A fuel pump and a shut-off solenoid must sit in line above the belly hatch of a small jet aircraft. Design what they are screwed to. Stations are mm aft of the nose tip, x from the centre plane.

- Front frame: rear face at station 634, with a slot for a 16 mm tab, 3 mm thick, at x = 0.
- Rear frame: stations 686 to 689, with a slot for a part 34 mm wide and 3 mm thick to pass through. Two round notches in the slot's upper edge, at x = ±11, 6.4 mm wide and 3.5 mm high, let nuts on the part's back pass too.
- Both slots put the mounting face 41 mm below the body axis. A duct of radius 33 lies behind it.
- Pump: 45 g, M3 screws at x = ±15, station 660.
- Solenoid: 14 g, M3 screws at x = ±11, station 712.
- Screws are driven from below, through the hatch, with no access behind.
- Handling the hoses: 20 N at the solenoid, square to the mounting face.
- Fuel may drip on it. Annual quantity: 50.

The solenoid's place lies 23 mm beyond the rear frame, so two separate brackets would be the obvious answer. One plate that runs through the frame is simpler and keeps both units in line.

I rout it from 3 mm phenolic laminate, which stands fuel and bonds to the frames. Between the frames it is 48 mm wide and 52 mm long. At the front a 16 mm tab enters its slot. At the rear a tongue 34 mm wide runs 34 mm aft, through the frame and over the solenoid.

The worst load is the 20 N at the solenoid: 20 x 23 = 460 N mm at the frame's rear face, or 460 / (34 x 3² / 6) = 9 MPa. That is small for this laminate, so the tongue needs no support at its end.

Four 4.2 mm holes take press-in nuts, since a loose nut could not be held. They are pressed in from the back before the plate meets the frames. Their heads stand 1.5 mm proud there, and the solenoid's two pass the rear frame by its notches. A window of 16 x 36 mm between the pump's screws saves weight.

CAD program (build123d, mm):

```python
"""Pump shelf. Its Y is the station; the mounting face lies at Z = 0, and +Z points up, to the body axis."""

from build123d import *

CUT = Mode.SUBTRACT
SLIP = 0.2  # play of printed and routed fits
M3_CLEAR = 3.4
BROACH_D = 4.2  # hole for a KF2 broaching nut
FRONT_SPAR, REAR_SPAR = (10, 642), (8, 678)
SOCKET_AXIS = 8
SHEET = 3
SLOT = SHEET + SLIP
FRAME_2 = FRONT_SPAR[1] - SOCKET_AXIS - SHEET
FRAME_3 = REAR_SPAR[1] + SOCKET_AXIS
SHORT_SHELF_W = 48
SHORT_TABS = ((0, 16),)
TONGUES = ((0, 34),)
TAB_W = 22
TRAP, HAND_VALVE, FILLER = (0, 523, 29, 0), (0, 566, 10.5, 0), (-20, 590, 10, 0)
PUMP, SOLENOID = (0, 660, 15, 0), (0, 712, 11, 0)
ARMING, CHARGER, CONTROL_UNIT = (0, 515, 10.5, 0), (-25, 519, 0, 13.5), (0, 660, 0, 22)
BOARD_AT = 583
BOARD_HOLES = tuple((x, y) for x in (-30, 30) for y in (-42, 42))


def window(x, y, width, height, r=4.0):
    with Locations((x, y)):
        RectangleRounded(width, height, r, mode=CUT)


def holes(places, d=M3_CLEAR):
    with Locations(*places):
        Circle(d / 2, mode=CUT)


def tab(x, y, way, width=TAB_W, length=SHEET):
    """A tab on the edge at y, with a relief in each shoulder for the cutter."""
    with Locations((x, y + way * length / 2)):
        Rectangle(width, length)
    holes([(x + side * (width + SLOT) / 2, y) for side in (-1, 1)], SLOT)


def unit_holes(*units):
    """The x and station of each screw of the units on a shelf."""
    return [(x + way * dx, station + way * dz) for x, station, dx, dz in units for way in (-1, 1)]


BOARD_SCREWS = [(x, BOARD_AT - y) for x, y in BOARD_HOLES]
SHELF_HOLES = {"power": unit_holes(ARMING, CHARGER) + BOARD_SCREWS, "control": unit_holes(CONTROL_UNIT),
               "fuel": unit_holes(TRAP, HAND_VALVE, FILLER), "pump": unit_holes(PUMP, SOLENOID)}
front = FRAME_2
rear = FRAME_3
width = SHORT_SHELF_W
tabs = (SHORT_TABS, TONGUES)
nuts = SHELF_HOLES["pump"]
windows = [(0, PUMP[1], 16, 36)]
tongue = SOLENOID[1] + 8 - FRAME_3

with BuildPart() as part:
    with BuildSketch():
        with Locations((0, front + SHEET)):
            Rectangle(width, rear - front - SHEET, align=(Align.CENTER, Align.MIN))
        for x, wide in tabs[0]:
            tab(x, front + SHEET, -1, wide)
        for x, wide in tabs[1]:
            tab(x, rear, 1, wide, tongue)
        holes(nuts, BROACH_D)
        for size in windows:
            window(*size, 6)
    extrude(amount=SHEET)

result = part.part
```
